Front plate for a breaker's slide operator, indoors, 4,000 a year. Datum: the knob's middle at OFF, on the cover's face; x right, y back, z up, mm.

Mounting: M5 screw at z 106 into a seat at y 14.5; below, a lip at z −55 with a slot 20.7 x 2.2, centred at y 10.

Slider behind it: knob root 23 wide, z −9 to 12.5, to stop 7 down and 26 up under 100 N. A 4.6 peg at z 55 steers it. Retainers with 12 mm heads sit at (−20, 1.5), staked into the cover, and at (±20, 53.5), on M4 studs welded behind it. The slider's face carries two flags 27 wide: green for OFF at z 26 to 52, red for ON at z −41.5 to −22.

Interlock lever: M4 pivot at (20, 8.5), front face y 5.9, paddle leaving rightward. Its heel stops at x 35; its spring hooks on at y 8.5, z −14. A pulled door drags it forward.

Padlocks: one or two 6.35 shackles must block the knob's cheek (x −12.7 to −8, z −8.5 to 12) at OFF. A disc pivots at y −15, z 27.5.

Guide, stops, padlock lug and lever housing must keep their places relative to one another, so I fold them from one sheet: 1.5 mm DC01, laser cut, bent and painted. The two M4 studs are welded on before the paint.

The window's ends, at z −16 and 38.5, stop the knob. The lug is bent forward out of the window's own sheet, at the left of the cheek. Its eye, 19 x 11 mm, takes two shackles side by side just above the cheek. At ON the cheek leaves less than 5 mm of the eye's height, too little for a shackle.

The 3.1 mm hole at (−20, 1.5) ends 1.35 mm from the start of the lug's bend, where twice the sheet, 3 mm, is usual. Bending would pull it out of round, so I don't have it cut in the flat but drilled in a jig, after bending and before the paint, from behind, where the lug isn't in the way.

The face is 52 mm wide, which just covers the 12 mm heads at x ±20. On the right a wing covers the lever. Its flange stops the heel and anchors the spring. Where the paddle leaves, the flange is cut back to a 5 mm lip, which backs the lever when the door is pulled.

A 20 mm hook drops into the lower slot, so a single screw at the top frees the cover.

Below the knob's window the face is closed, as the red flag lies behind it at OFF and any opening there would show it.

The guide slot must stay open, as the peg runs in it from z 48 to 81. At ON the OFF flag stands behind it, at z 52 to 78, and if whole it shows a strip of green 5 mm wide and 26 mm long. So I ask the flag's designer for a gap 8 mm wide down its full height, in the middle, which leaves two green strips 9.5 mm wide. The gap is 1.5 mm wider than the slot on each side: 0.2 mm for the peg's play, the rest for the flag's sticking and for a slanting view.

The model, in FreeCAD:

```python
"""Operator cover."""

import math

import FreeCAD as App
import Part
from FreeCAD import Vector

LIGHT_T = 1.5
BEND_R = 1.6
CORNER_R = 1
M3 = 3
M4 = 4
M5 = 5
CLEAR = {M3: 3.2, M4: 4.5, M5: 5.5}
ON_TRAVEL, RESET_TRAVEL = 26, 7  # to the window's ends, which lie beyond both ends of the breaker's stroke
COVER_W, COVER_TOP, COVER_STEP, COVER_BOTTOM, COVER_SETBACK = 52, 113, 89, -53, 13
COVER_SCREW_Z = 106
COVER_FOOT = 7
HOOK_Y = 10
HOOK_W = 20
HOOK_Z = -60
WING_X, WING_Z, WING_ROOT_R = 36.5, (-27.5, 81.5), 1.5
WING_FLANGE, WING_BEND_R, SPRING_LUG_TOP = 12, 0.8, -11
WING_LIP, WING_LIP_TOP = 5, 50  # the lip backs the lever when the locked door is pulled
GUIDE_SLOT_W, GUIDE_SLOT_Z = 5, (45.5, 83.5)
COVER_HOLES = ((-22, 80, 3), (-22, 70.5, 3), (18.5, 70, 7.5))  # x, z, d; none below the knob's window, where the red flag lies at OFF
KNOB_SECTIONS = (  # from the cover's face, wide, from and to in z
    (0, 23, (-9, 12.5)), (8, 20.5, (-8.5, 10)), (17, 19, (-8, 8.5)), (32, 17.5, (-7.5, 7.5)))
KNOB_ROOT_Z = KNOB_SECTIONS[0][2]
WINDOW_W, WINDOW_Z = 28, (KNOB_ROOT_Z[0] - RESET_TRAVEL, KNOB_ROOT_Z[1] + ON_TRAVEL)
LUG_X = -WINDOW_W / 2 - LIGHT_T  # its outer face
LUG_Z, LUG_REACH, LUG_NOSE_Z, LUG_SHOULDER = (-12, 35.5), 27.5, (0, 25.5), 17
LUG_EYE, LUG_EYE_AT, LUG_TOP_R, LUG_CHIN_R = (19, 11), (-14.5, 18.5), 8, 5  # at the upper stop the knob's cheek leaves less than 5 of the eye's height, too little for a shackle
DISC_PIVOT = (-15, 27.5)  # y, z
PIVOT = (20, 8.5)  # x, z
STUD = (-20, 1.5)
PIVOT_HOLE = 4.2
STUD_HOLE = 3.1  # drilled after bending, as it lies too near the lug's bend to be cut in the flat
SPRING_ANCHOR = (8.5, -14)
SPRING_EYE_D = 2.5


def front(y):
    """Sketch plane (x, z) at depth y, facing the front."""
    return App.Placement(Vector(0, y, 0), App.Rotation(Vector(1, 0, 0), 90))


def side(x):
    """Sketch plane (y, z) at x, facing right."""
    return App.Placement(Vector(x, 0, 0), App.Rotation(Vector(1, 1, 1), 120))


def level(z):
    return App.Placement(Vector(0, 0, z), App.Rotation())


def extruded(plane, face, length=LIGHT_T):
    """The face, drawn in XY, put on the plane and extruded along its normal."""
    return face.extrude(Vector(0, 0, length)).transformed(plane.toMatrix())


def outline(*corners):
    """A polygon through (u, v) or (u, v, corner radius)."""
    points = [Vector(c[0], c[1], 0) for c in corners]
    arcs = []  # start, middle and end of each corner
    for i, corner in enumerate(corners):
        point = points[i]
        if len(corner) == 3:
            radius = corner[2]
            back = (points[i - 1] - point).normalize()
            ahead = (points[(i + 1) % len(points)] - point).normalize()
            angle = back.getAngle(ahead) / 2
            reach = radius / math.tan(angle)
            inward = (back + ahead).normalize()
            arcs.append((point + back * reach,
                         point + inward * (radius / math.sin(angle) - radius),
                         point + ahead * reach))
        else:
            arcs.append((point, None, point))
    edges = []
    for (start, middle, end), following in zip(arcs, arcs[1:] + arcs[:1]):
        if middle is not None:
            edges.append(Part.Arc(start, middle, end).toShape())
        edges.append(Part.LineSegment(end, following[0]).toShape())
    return Part.Face(Part.Wire(edges))


def patch(u, v, radius):
    """A rectangle over the spans u and v."""
    return outline((u[0], v[0], radius), (u[1], v[0], radius), (u[1], v[1], radius), (u[0], v[1], radius))


def slot(middle, length, width):
    """A slot along u, with its overall length."""
    u, v = middle
    run, radius = (length - width) / 2, width / 2
    a, b = Vector(u - run, v - radius, 0), Vector(u + run, v - radius, 0)
    c, d = Vector(u + run, v + radius, 0), Vector(u - run, v + radius, 0)
    return Part.Face(Part.Wire([
        Part.LineSegment(a, b).toShape(),
        Part.Arc(b, Vector(u + length / 2, v, 0), c).toShape(),
        Part.LineSegment(c, d).toShape(),
        Part.Arc(d, Vector(u - length / 2, v, 0), a).toShape()]))


def bent(path, thickness, radius=BEND_R):
    """The section of a sheet that is bent along the middle line path, with that inner radius."""
    points = [Vector(u, v, 0) for u, v in path]
    ways = [(b - a).normalize() for a, b in zip(points, points[1:])]
    faces = {1: [], -1: []}
    for point, before, after in zip(points, ways[:1] + ways, ways + ways[-1:]):
        mitre = Vector(0, 0, 1).cross(before + after) * (thickness / 2 / (1 + before.dot(after)))
        turn = before.cross(after).z
        for hand, corners in faces.items():
            corner = point + mitre * hand
            rounded = (radius if turn * hand > 0 else radius + thickness,) if abs(turn) > 1e-6 else ()
            corners.append((corner.x, corner.y, *rounded))
    return outline(*faces[-1], *reversed(faces[1]))


half, mid, zone = COVER_W / 2, LIGHT_T / 2, LIGHT_T + BEND_R
low, high = WING_Z
wing_root = half + 2 * WING_ROOT_R
lug_root = LUG_X - BEND_R - mid

# face, stepped back to the screw flange at the top and turned under at the bottom
face = extruded(side(-half), bent([(COVER_FOOT, COVER_BOTTOM + mid), (mid, COVER_BOTTOM + mid), (mid, COVER_STEP - mid),
                                   (COVER_SETBACK + mid, COVER_STEP - mid), (COVER_SETBACK + mid, COVER_TOP)], LIGHT_T), COVER_W)
hook = extruded(side(-HOOK_W / 2), bent([(COVER_FOOT, COVER_BOTTOM + mid), (HOOK_Y, COVER_BOTTOM + mid), (HOOK_Y, HOOK_Z)], LIGHT_T),
                HOOK_W)

# wing over the lever, whose flange is cut back to a lip for it; the lower end anchors the spring and stops the lever's heel
wing = extruded(front(LIGHT_T), outline((half, low - zone), (half, low, WING_ROOT_R), (wing_root, low),
                                        (wing_root, high), (half, high, WING_ROOT_R), (half, high + zone), (0, 0)))
flange = extruded(level(low), bent([(wing_root, mid), (WING_X - mid, mid), (WING_X - mid, WING_FLANGE)], LIGHT_T, WING_BEND_R), high - low)
cover = face.fuse([hook, wing, flange]).removeSplitter()
cover = cover.cut([
    extruded(side(WING_X - LIGHT_T), patch((WING_LIP, 2 * WING_FLANGE), (SPRING_LUG_TOP, WING_LIP_TOP), CORNER_R)),
    Part.makeCylinder(SPRING_EYE_D / 2, LIGHT_T, Vector(WING_X - LIGHT_T, *SPRING_ANCHOR), Vector(1, 0, 0))])

depth = COVER_SETBACK + LIGHT_T
openings = [
    extruded(front(depth), patch((lug_root, WINDOW_W / 2), WINDOW_Z, CORNER_R), depth),
    Part.makeBox(GUIDE_SLOT_W, depth, GUIDE_SLOT_Z[1] - GUIDE_SLOT_Z[0], Vector(-GUIDE_SLOT_W / 2, 0, GUIDE_SLOT_Z[0]))]
for x, z, d in (*COVER_HOLES, (*PIVOT, PIVOT_HOLE), (*STUD, STUD_HOLE), (0, COVER_SCREW_Z, CLEAR[M5])):
    openings.append(Part.makeCylinder(d / 2, depth, Vector(x, 0, z), Vector(0, 1, 0)))
cover = cover.cut(openings)

# padlock lug, bent forward out of the window
lug_bend = extruded(level(LUG_Z[0]), bent([(lug_root, mid), (LUG_X + mid, mid), (LUG_X + mid, -zone)], LIGHT_T), LUG_Z[1] - LUG_Z[0])
lug = extruded(side(LUG_X), outline((-zone, LUG_Z[0]), (-zone, LUG_Z[1]), (-LUG_SHOULDER, LUG_Z[1], LUG_TOP_R),
                                    (-LUG_REACH, LUG_NOSE_Z[1], LUG_TOP_R), (-LUG_REACH, LUG_NOSE_Z[0], LUG_CHIN_R)))
lug = lug.cut([
    extruded(side(LUG_X), slot(LUG_EYE_AT, *LUG_EYE)),
    Part.makeCylinder(CLEAR[M3] / 2, LIGHT_T, Vector(LUG_X, *DISC_PIVOT), Vector(1, 0, 0))])

result = cover.fuse([lug_bend, lug]).removeSplitter()
Part.show(result)
```
